A classroom robot's body is closed from above by a removable cover, which also carries a raised deck and a sensor shelf. Take the body's centre as datum, with the front at minus Y.

- Side flanges, 12 mm wide and 108 mm apart over their outsides, support it. Their M3 threads are at X ±47, Y ±39.5.
- The end walls' lips begin at Y ±65.3.
- Four M3 deck posts stand at X ±40, Y ±59, and share 8 N. Screws hold them from below, and a round notch of 8 mm in the flange clears each screw's head.
- The shelf is held by M3 screws at X ±26, Y -54.5. A hand may push down with 10 N on its front edge, 74 mm ahead of them.
- Pupils plug leads into a block of pins, 25.4 mm across and 7.6 mm lengthwise, centred below Y 41, with the cover on.
- It comes off whenever cells are changed. 2,000 are needed a year.

Everything that meets this cover is flat, so I leave it a flat plate: 2 mm aluminium 5052, laser-cut, with no bends. The worst load is the push on the shelf, 10 x 74 = 740 N mm. Across the 98 mm of metal left at the shelf screws that makes about 11 MPa on average. It is higher close to the screws, but the yield is near 190, so the plate needs no folded edge.

The outline is 105 x 130 mm. That keeps it 1.5 mm inside the body's sides and 0.3 mm from each end wall, so it lifts straight out. The deck posts stand only 2 mm inside the line of the flanges' edges, 4 mm from the metal round the notches, and their load passes almost directly into the sides. All screw holes are 3.4 mm.

For the pins I cut a slot of 40 x 11 mm with round ends. Its straight part is 29 mm long, so the whole block is open, with 1.7 mm free in front and behind.

CAD program (FreeCAD, mm):

```python
"""Lid; X and Y are the body's, and z = 0 is the lid's underside."""

import FreeCAD as App
import Part
from FreeCAD import Vector

M3_CLEAR = 3.4
SCREW_X = 47
COVER_SCREW_Y = 39.5
COVER_W = 105
COVER_L = 130
COVER_CORNER = 1.5
LID_T = 2
LID_SLOT_Y = 41
LID_SLOT_W = 11
LID_SLOT_L = 40
STANDOFF_X = 40
STANDOFF_Y = 59
PLATE_SLOT_L = 56.5
PLATE_SLOT_W = 4.5
PLATE_SCREW_Y = -54.5
PLATE_SCREW_X = (PLATE_SLOT_L - PLATE_SLOT_W) / 2
CORNERS = [(1, -1), (-1, -1), (-1, 1), (1, 1)]  # front left, front right, rear right, rear left


def corners(x, y):
    return [(side * x, end * y) for side, end in CORNERS]


def slot(length, width, height, x, y):
    r = width / 2
    c = length / 2 - r
    edges = [
        Part.LineSegment(Vector(x - c, y - r, 0), Vector(x + c, y - r, 0)).toShape(),
        Part.Arc(Vector(x + c, y - r, 0), Vector(x + c + r, y, 0), Vector(x + c, y + r, 0)).toShape(),
        Part.LineSegment(Vector(x + c, y + r, 0), Vector(x - c, y + r, 0)).toShape(),
        Part.Arc(Vector(x - c, y + r, 0), Vector(x - c - r, y, 0), Vector(x - c, y - r, 0)).toShape(),
    ]
    return Part.Face(Part.Wire(edges)).extrude(Vector(0, 0, height))


lid = Part.makeBox(COVER_W, COVER_L, LID_T, Vector(-COVER_W / 2, -COVER_L / 2, 0))
upright = [e for e in lid.Edges if abs(e.CenterOfMass.z - LID_T / 2) < 1e-6]
lid = lid.makeFillet(COVER_CORNER, upright)

screws = corners(SCREW_X, COVER_SCREW_Y) + corners(STANDOFF_X, STANDOFF_Y)
screws += [(-PLATE_SCREW_X, PLATE_SCREW_Y), (PLATE_SCREW_X, PLATE_SCREW_Y)]
cuts = [Part.makeCylinder(M3_CLEAR / 2, LID_T, Vector(x, y, 0)) for x, y in screws]
cuts.append(slot(LID_SLOT_L, LID_SLOT_W, LID_T, 0, LID_SLOT_Y))  # over the block of pins

result = lid.cut(cuts)
Part.show(result)
```
